This is the upper half of a drone's motor pod, 240 a year. Datum is the rotor's axis at the arm's mid-height, with the arm toward -x. The arm, 10 mm wide and 20 high, ends at x = -27.7 and has a 3.2 mm hole in its top at x = -49. The motor's 32 mm base sits at z = 10 on four M3 screws on a 25 mm circle; its 44.4 mm bell turns from z = 15 up. Three wires with a 9 x 4 mm plug come down at y = 12.5. Inside lies a speed controller, 30 x 17 x 6.5 mm, that needs cooling. It is centred on x = 0 and reaches from y = -16 to 1, with its two corners at y = -16 rounded to 4 mm, and has two M2 screws, at x = -12, y = -2 and at x = 12, y = -13. The lower half is tapped M2.5 at x = -38 and -59.5, y = ±10.2, and M2 at 24.4 mm radius, at 0, 120 and 240 degrees. Lift is up to 38 N, and rain falls on it.

The pod must grip a tube, cool electronics and keep rain out, so it is milled from 6061-T6 plate. The controller lies against a 3 mm floor, and the motor stands on the other side of it. The shaft's relief is blind, 1 mm deep, so no water enters there. An 11 x 5.5 mm slot passes the wires' plug and can be sealed afterwards. The controller's two M2 holes go through the floor as well, so their screws are set in thread locker. So do the motor's four 3.4 mm holes, which leave play round their screws, so the motor's base is bedded on sealant. Two 3 mm notches drain the motor's seat.

The neck's channel is 10.2 mm wide and 10 deep. Its joint face is cut back 0.3 mm, so the neck bolts squeeze the arm before the halves meet. With the lower half's cut this leaves a 0.6 mm slit, which would let rain in beside the arm's end, so the halves are bedded on sealant. A 3 mm peg, left standing in the channel, enters the arm's hole. The channel widens to 14 mm round it to let the cutter pass.

Bolt heads sink into ribs along the edges of drum and neck. Those on the drum clear the bell by 0.3 mm in plan.

The model, in build123d:

```python
"""Pod top."""

import functools
import math
from build123d import *

ROTOR_SQUARE = 520
ROTOR_R = ROTOR_SQUARE / math.sqrt(2)
ARMS = (45, 135, 225, 315)  # rear right, rear left, front left, front right
FIT = 0.2
MILL_FIT, MILL_R = 0.2, 2.6  # play of a tube in a milled seat, and a milled inside corner
CLAMP_GAP = 0.6  # left between two jaws, so that their bolts squeeze the arm
CLEAR = {1.6: 1.8, 2: 2.4, 2.5: 2.9, 3: 3.4, 4: 4.5}  # clearance holes, ISO 273 medium
LEAD_IN = 0.5
ARM_W = 10
ARM_H = 20
TUBE_WALL = 1.5
ARM_FROM, ARM_LENGTH = 78, 262
POD_D, POD_HALF, POD_EDGE, POD_EDGE_ARC = 47, 13, 1.5, (25, 95)
POD_NECK_W, POD_NECK_L, POD_BLEND = 20.4, 70, 7
NECK_BOLTS = [(x, sy * 10.2) for x in (-38, -59.5) for sy in (1, -1)]
NECK_RIB, DRUM_RIB = (12, 6, 14.2), (15, 7, 27.5)
DRUM_BOLT_R = 24.4
DRUM_BOLT_ANGLES = (0, 120, 240)
POD_ROOM_D, POD_ROOM_H, POD_FLOOR, POD_PILOT_H = 42, 7, 3, 1
POD_HEAD_Z = 10.5
ARM_END = ARM_FROM + ARM_LENGTH - ROTOR_R
PEG_X, PEG_D, PEG_LEAD_IN, PEG_BAY = -49, 3, 0.3, (26, 14)  # the arm is held sideways before and behind this bay
SHAFT_RELIEF = (10, 1)  # blind, under the motor's shaft
LEAD_Y = 12.5
LEAD_SLOT = (11, 5.5)
MOTOR_Z = POD_ROOM_H + POD_FLOOR
POD_DRAIN_W, POD_DRAIN_ANGLES = 3, (150, -150)  # notches through which rain leaves the upper motor's seat
ESC_SCREWS = [(-12, -2), (12, -13)]
MOTOR_PCD = 25
BASE_D = 32
MOTOR_HOLES = [(MOTOR_PCD / 2 * math.cos(math.radians(a)), MOTOR_PCD / 2 * math.sin(math.radians(a))) for a in ARMS]
CSK_D = 6.7
CAP_HEAD = {1.6: (3, 1.6, 1.5), 2: (3.8, 2, 1.5), 2.5: (4.5, 2.5, 2), 3: (5.5, 3, 2.5)}
ON = (Align.CENTER, Align.CENTER, Align.MIN)
UNDER = (Align.CENTER, Align.CENTER, Align.MAX)
TO_X = (Align.MAX, Align.CENTER, Align.CENTER)


def turned(r, t, angle):
    """x and y of the place r along and t across a line at that angle."""
    c, s = math.cos(math.radians(angle)), math.sin(math.radians(angle))
    return r * c - t * s, r * s + t * c


def rib(size, base):
    """Corners of a bolt rib that stands out along +y from a face at base."""
    root, tip, out = size
    return [(-root / 2, base - 3), (root / 2, base - 3), (root / 2, base), (tip / 2, out), (-tip / 2, out), (-root / 2, base)]


DRUM_BOLTS = [turned(DRUM_BOLT_R, 0, a) for a in DRUM_BOLT_ANGLES]


def pod_plan():
    with BuildSketch() as plan:
        Circle(POD_D / 2)
        Rectangle(POD_NECK_L, POD_NECK_W, align=(Align.MAX, Align.CENTER))
        fillet(plan.vertices().filter_by_position(Axis.X, -POD_D / 2, 0), POD_BLEND)
        plain, corners = plan.face().outer_wire(), plan.vertices()
        with PolarLocations(0, len(DRUM_BOLT_ANGLES), -90):
            Polygon(*rib(DRUM_RIB, POD_D / 2 - POD_EDGE), align=None)
        with Locations(*{(x, 0) for x, _ in NECK_BOLTS}), PolarLocations(0, 2):
            Polygon(*rib(NECK_RIB, POD_NECK_W / 2), align=None)
        fillet([v for v in plan.vertices() if plain.distance_to(v) < 0.01 < min(v.distance_to(c) for c in corners)], MILL_R)  # the ribs' roots
    return plan.sketch


POD_EDGE_R = POD_D / 2 + LEAD_IN  # the chamfer between the drum's ribs runs out in cones on this circle
CHANNEL_END, CABLE_WAY_FROM = ARM_END + MILL_R + LEAD_IN, ARM_END - MILL_R


def pod_room():
    with BuildSketch() as room:
        Circle(POD_ROOM_D / 2)
        with Locations((CABLE_WAY_FROM, 0)):
            RectangleRounded(-CABLE_WAY_FROM, PEG_BAY[1], MILL_R, align=(Align.MIN, Align.CENTER))
    return room.sketch


def pod_channel():
    with BuildSketch() as channel:
        with Locations((CHANNEL_END, 0)):
            RectangleRounded(POD_NECK_L + CHANNEL_END + ARM_W, ARM_W + MILL_FIT, MILL_R, align=(Align.MAX, Align.CENTER))
        with Locations((PEG_X, 0)):
            RectangleRounded(*PEG_BAY, MILL_R)
    return channel.sketch


def lead_slot(more=0):
    with BuildSketch() as slot:
        with Locations((0, LEAD_Y)):
            SlotOverall(*(size + 2 * more for size in LEAD_SLOT))
    return slot.sketch


@functools.cache
def pod_half():
    """Half a pod from the arm's middle plane up, with the rotor's axis at the origin and the arm along -x."""
    cone, (start, end) = POD_EDGE + LEAD_IN, POD_EDGE_ARC
    with BuildPart() as edge:
        with BuildSketch(Plane.XZ.rotated((0, 0, start))):
            Polygon((POD_EDGE_R, POD_HALF - cone), (POD_EDGE_R + cone, POD_HALF), (POD_EDGE_R - cone, POD_HALF), align=None)
        revolve(axis=Axis.Z, revolution_arc=end - start)
        with Locations(*[(*turned(POD_EDGE_R, 0, a), POD_HALF) for a in POD_EDGE_ARC]):
            Cone(0, cone, cone, align=UNDER)
        mirror(about=Plane.XZ)
    with BuildPart() as pod:
        extrude(pod_plan(), amount=POD_HALF)
        add(edge.part, mode=Mode.SUBTRACT)
        extrude(pod_room(), amount=POD_ROOM_H, mode=Mode.SUBTRACT)
        extrude(pod_channel(), amount=ARM_H / 2, mode=Mode.SUBTRACT)
        with Locations((ARM_END, 0, 0)):
            Box(POD_NECK_L, POD_D, CLAMP_GAP, align=TO_X, mode=Mode.SUBTRACT)
        with Locations((PEG_X, 0, ARM_H / 2)):
            Cylinder(PEG_D / 2, TUBE_WALL, align=UNDER)  # enters the arm's hole
        chamfer(pod.edges(Select.LAST).filter_by(GeomType.CIRCLE).sort_by(Axis.Z)[0], PEG_LEAD_IN)
        for d, z in ((SHAFT_RELIEF[0], MOTOR_Z - SHAFT_RELIEF[1]), (BASE_D + MILL_FIT, MOTOR_Z), (POD_ROOM_D, MOTOR_Z + POD_PILOT_H)):
            with Locations((0, 0, z)):
                Cylinder(d / 2, POD_HALF, align=ON, mode=Mode.SUBTRACT)
        extrude(lead_slot(), amount=POD_HALF, mode=Mode.SUBTRACT)
        with Locations(*[Plane((x, y, POD_ROOM_H), z_dir=(0, 0, -1)) for x, y in MOTOR_HOLES]):
            CounterSinkHole(CLEAR[3] / 2, CSK_D / 2, POD_FLOOR, 90)
        with Locations(*ESC_SCREWS):
            Hole(1)
    return pod.part


POD_BOLTS, POD_DRAIN_R = {2.5: NECK_BOLTS, 2: DRUM_BOLTS}, POD_D / 2 + POD_DRAIN_W

with BuildPart() as pod:
    add(pod_half())
    for d, places in POD_BOLTS.items():
        with Locations(*[(x, y, POD_HALF) for x, y in places]):
            CounterBoreHole(CLEAR[d] / 2, CAP_HEAD[d][0] / 2 + FIT, POD_HALF - POD_HEAD_Z)
    with BuildSketch(Plane.XY.offset(MOTOR_Z)):
        for angle in POD_DRAIN_ANGLES:
            SlotCenterPoint(turned(POD_DRAIN_R / 2, 0, angle), turned(POD_DRAIN_R, 0, angle), POD_DRAIN_W)
    extrude(amount=POD_HALF, mode=Mode.SUBTRACT)

result = pod.part
```
